- Holds display and keys at the front right of a spectrophotometer. Datum: panel surface, falling 22° forward; u to the user's left, v down the slope, in mm.
- Room: u −228 to −9. Behind v 0 the case's outline curves at radius 165, as far as the lamp cover, 31.5 back. The front is an arc in plan, 201 ahead of v 0 at u 0 and 168 at u −227.5; side and front lean in 1°. The case stands 4 inside this outline. At the side it has a shoulder 20 below the surface; from 148 ahead of v 0, and all along the front, this drops to a ledge 126.5 plumb below v 0.
- Display: visible 94 × 72 at (−104,58); board holes 112 × 80 apart.
- Key board: 3 mm mat in front; holes (−63,128) (−115,129) (−162,130) (−63,161) (−81,178) (−148,163) (−197,166) (−198,108) (−173,77) (−201,55). Both boards' faces: 6 deep.
- Oval keys: 17 × 12 at u −187, v 44/66/88, and u −130, v 144/165; five 15 × 8 at v 117, u −149 to −59; twelve 13 × 10 at u −54/−72/−90, v 137/153/169/185; four 14 × 10, long axis radial, 15 from (−180,149).
- Printed film, 0.25 thick: u −209 to −32, from v 9 to an arc through (−209,175) (−120,194.5) (−32,203).
- Case deck: 11 deep, holes (−190,2) (−25,2) (−25,190) (−214,150).
- 1,500 a year.

Display, 26 keys and a printed film need one common face, and that face is also part of the case. An ABS V0 moulding with 3 mm walls gives both, with skirts that lap over the case at the side and front.

The key openings are 0.5 mm larger all round than the keys, so these move freely. A recess 0.25 mm deep takes the film flush, with 0.4 mm of play at its edge.

Fourteen bosses, 3 mm high, hold both boards 6 mm behind the surface and leave the mat its 3 mm. A 2.2 × 6 screw through a 1.6 mm board reaches 4.4 mm in, more than the boss is high. The pilot holes therefore run on through the skin, where the film hides them.

The four bosses for the case lie outside the film, where a through hole would show. Their 2.3 mm holes are blind and stop 2.5 mm below the surface. These bosses reach 11 mm down to the deck.

The model, in CadQuery:

```python
"""Console."""

from math import cos, radians, sin, tan
import cadquery as cq


def polar(r, angle, centre=(0, 0)):
    return centre[0] + r * cos(radians(angle)), centre[1] + r * sin(radians(angle))


def square(pitch, centre=(0, 0), across=None):
    return [(centre[0] + i * pitch / 2, centre[1] + j * (across or pitch) / 2) for j in (-1, 1) for i in (-1, 1)]


WALL = 3
FLANGE = 2.5
DRAFT = 1
EDGE_R = 2.5
HALF = 227.5
CORNER_Y = 348
FRONT_Y = 381
FRONT_R = (HALF**2 + (FRONT_Y - CORNER_Y) ** 2) / (2 * (FRONT_Y - CORNER_Y))
SEAM = 74
TOP = 215
CROWN_Y, CROWN_R, SLOPE = 118, 165, 22
HOOD_Y = 147.5
SKIRT_DROP = 20
SKIRT_Y = 328
SPLIT_X = -9
PANEL_ORIGIN = (0, *polar(CROWN_R, 90 - SLOPE, (CROWN_Y, TOP - CROWN_R)))
SCREEN = (-104, 58)
SCREEN_W = 94
SCREEN_H = 72
DECK = 11
MAT_T = 3
KEYS = [  # place, width, height
    *[(-187, 44 + 22 * k, 17, 12) for k in (2, 1, 0)],
    *[(SCREEN[0] + 22.5 * k, 117, 15, 8) for k in range(-2, 3)],
    *[(-54 - 18 * i, 137 + 16 * j, 13, 10) for j in range(4) for i in range(3)],
    *[(-130, v, 17, 12) for v in (144, 165)],
    *[(*polar(15, 90 * k, (-180, 149)), *((10, 14) if k % 2 else (14, 10))) for k in range(4)],
]
KEY_SCREWS = [(-63, 128), (-115, 129), (-162, 130), (-63, 161), (-81, 178), (-148, 163), (-197, 166), (-198, 108), (-173, 77), (-201, 55)]
DISPLAY_SCREWS = square(112, SCREEN, 80)
CONSOLE_SCREWS = [(-190, 2), (-25, 2), (-25, 190), (-214, 150)]


def posts(places, d, z0, z1, draft=0):
    return (
        cq.Workplane("XY", origin=(0, 0, z0))
        .pushPoints(places)
        .circle(d / 2)
        .extrude(z1 - z0, taper=draft)
    )


def roof(d):
    """All that lies under the crown and the slope."""
    centre = (CROWN_Y, TOP - CROWN_R)
    start, middle, end = [polar(CROWN_R - d, 90 - SLOPE + a, centre) for a in (0, 37.5, 75)]
    foot = polar(260, -SLOPE, start)
    return (
        cq.Workplane("YZ")
        .moveTo(*foot)
        .lineTo(*start)
        .threePointArc(middle, end)
        .lineTo(end[0], 0)
        .lineTo(foot[0], 0)
        .close()
        .extrude(300, both=True)
    )


def upper_tier(d, drop):
    """The tier from behind the console to the bowed front."""
    height = 150
    lean = height * tan(radians(DRAFT))
    half, front_r = HALF - d, FRONT_R - d
    front = cq.Solid.makeCone(
        front_r, front_r - lean, height, cq.Vector(0, FRONT_Y - FRONT_R, SEAM), cq.Vector(0, 0, 1)
    )
    return (
        cq.Workplane("XZ", origin=(0, 100, 0))
        .polyline([(-half, SEAM), (half, SEAM), (half - lean, SEAM + height), (lean - half, SEAM + height)])
        .close()
        .extrude(-300)
        .intersect(cq.Workplane(obj=front))
        .intersect(roof(drop))
    )


def console_room():
    """The room of the console, with its side and front skirts."""
    gap = 0.4
    y0, z0 = HOOD_Y + 1.6, SEAM + FLANGE + 0.3
    cheek = roof(SKIRT_DROP - gap).intersect(
        cq.Workplane("YZ")
        .polyline([(0, 60), (SKIRT_Y + gap + 1, 60), (SKIRT_Y + gap - 11, 210), (0, 210)])
        .close()
        .extrude(300, both=True)
    )
    return (
        cq.Workplane("YZ")
        .polyline([(y0 + 2, z0), (450, z0), (450, 330), (y0 - 2, 330)])
        .close()
        .extrude(290, both=True)
        .cut(cheek)
    )


OVERLAY_T = 0.25

skin = (
    upper_tier(0, 0)
    .edges("not |X")
    .filter(lambda e: e.BoundingBox().zmin > SEAM + 1)
    .fillet(EDGE_R)
    .intersect(console_room())
    .cut(upper_tier(WALL, WALL))
)

# the panel's face becomes the XY plane
skin = skin.translate(tuple(-c for c in PANEL_ORIGIN)).rotate((0, 0, 0), (1, 0, 0), SLOPE)
split_x = SPLIT_X - 0.5
side = (
    cq.Workplane("XZ")
    .polyline([(-300, 60), (split_x, 60), (split_x - 200 * tan(radians(DRAFT)), -140), (-300, -140)])
    .close()
    .extrude(400, both=True)
)

outline = (
    cq.Workplane("XY")
    .moveTo(-209, 175)
    .lineTo(-209, 9)
    .lineTo(-32, 9)
    .lineTo(-32, 203)
    .threePointArc((-120, 194.5), (-209, 175))
    .wire()
    .val()
)
outline = outline.fillet2D(3, outline.Vertices())
overlay = cq.Workplane("XY").add(outline).toPending().offset2D(0.4).extrude(-OVERLAY_T)

screen = (
    cq.Workplane("XY")
    .center(*SCREEN)
    .rect(SCREEN_W, SCREEN_H)
    .extrude(-WALL)
    .edges("|Z")
    .fillet(1.5)
)

keys = cq.Workplane("XY")
for u, v, w, h in KEYS:
    keys = keys.moveTo(u, v).ellipse(w / 2 + 0.5, h / 2 + 0.5)
keys = keys.extrude(-WALL)

result = (
    skin.intersect(side)
    .cut(overlay)
    .cut(screen)
    .cut(keys)
    .union(posts(KEY_SCREWS + DISPLAY_SCREWS, 5, -WALL, -WALL - MAT_T, DRAFT))
    .cut(posts(KEY_SCREWS + DISPLAY_SCREWS, 1.75, 0, -WALL - MAT_T))  # hidden by the overlay
    .union(posts(CONSOLE_SCREWS, 6.8, -WALL / 2, -DECK, DRAFT))
    .cut(posts(CONSOLE_SCREWS, 2.3, -FLANGE, -DECK))
)
```
